- Job: stiffen a hoverbike's clear leg guard so that a rider's knee can't open its side wings into the front rotors.
- The guard is 4 mm polycarbonate. From the middle of its flat inner face, the folds lie at x = ±205 mm. There each wing turns 46° rearward, with a 4 mm inner radius, and runs on for 122 mm.
- The part works along the inside of the flat and both wings, at one height.
- A console top lies under that height; stay above it. The blades turn outside the guard, 60 mm above and 160 mm below the part.
- Load: 100 N square to a wing, outward, 114 mm from the fold.
- The rider looks through this area at the ground.
- Outdoors, dry. Four a year.

The wing wants to open about its fold, so the stiffener should be deep in the plane of that bending. A flat bow on edge to the guard does this with little material: 4 mm polycarbonate, clear like the guard, and 45 mm deep across the middle.

It follows the flat and both 46° wings in one piece, so each wing is tied to the other. The inside of each knee has a 45 mm radius, which makes the section about 50 mm deep just where the moment peaks. If the rib took the whole push there, it would see 100 × 114 / (4 × 50² / 6) = 7 MPa.

Towards the wing's edge, where the moment fades, it tapers to 12 mm. The taper is worked a little harder than the knee: 80 mm from the fold the rib is 24 mm deep, and the same push makes 100 × 34 / (4 × 24² / 6) = 9 MPa, still far under polycarbonate's yield of about 60 MPa. The outer corners are rounded by 4 mm to lie in the guard's folds.

It is routed from sheet, because that leaves a square edge for solvent cement, and needs no holes in the guard.

CAD program (CadQuery, mm):

```python
"""Shield rib. A clear bow over the console that ties both wings' edges."""

from math import cos, radians, sin, tan
import cadquery as cq

SHIELD_T, SHIELD_HALF, SHIELD_WING, SHIELD_FOLD, SHIELD_RADIUS = 4, 203, 122, 46, 4
SHIELD_CORNER = 8
RIB_DEPTH = 45
RIB_TIP = 12


def heading(angle):
    return cq.Vector(cos(radians(angle)), sin(radians(angle)), 0)


def upright(corner):
    """Selects the upright edge at a corner of the stay."""
    return cq.selectors.NearestToPointSelector((corner.x, corner.y, SHIELD_T / 2))


def wing_stay(start, depth):
    """A flat stay that lies in the shield's left fold, from x = start out to the wing's edge."""
    fold = cq.Vector(SHIELD_HALF + SHIELD_RADIUS * tan(radians(SHIELD_FOLD / 2)), 0, 0)
    tip = fold + heading(SHIELD_FOLD) * (SHIELD_WING - SHIELD_CORNER)
    top = tip + heading(SHIELD_FOLD + 90) * RIB_TIP
    knee = fold + cq.Vector(-depth * tan(radians(SHIELD_FOLD / 2)), depth, 0)
    corners = [(start, 0)] + [(p.x, p.y) for p in (fold, tip, top, knee)] + [(start, depth)]
    return (
        cq.Workplane("XY")
        .polyline(corners)
        .close()
        .extrude(SHIELD_T)
        .edges(upright(fold))
        .fillet(SHIELD_RADIUS)
        .edges(upright(knee))
        .fillet(depth)
        .edges(upright(top))
        .fillet(SHIELD_T)
    )


rib = wing_stay(0, RIB_DEPTH).mirror("YZ", union=True)

result = rib
```
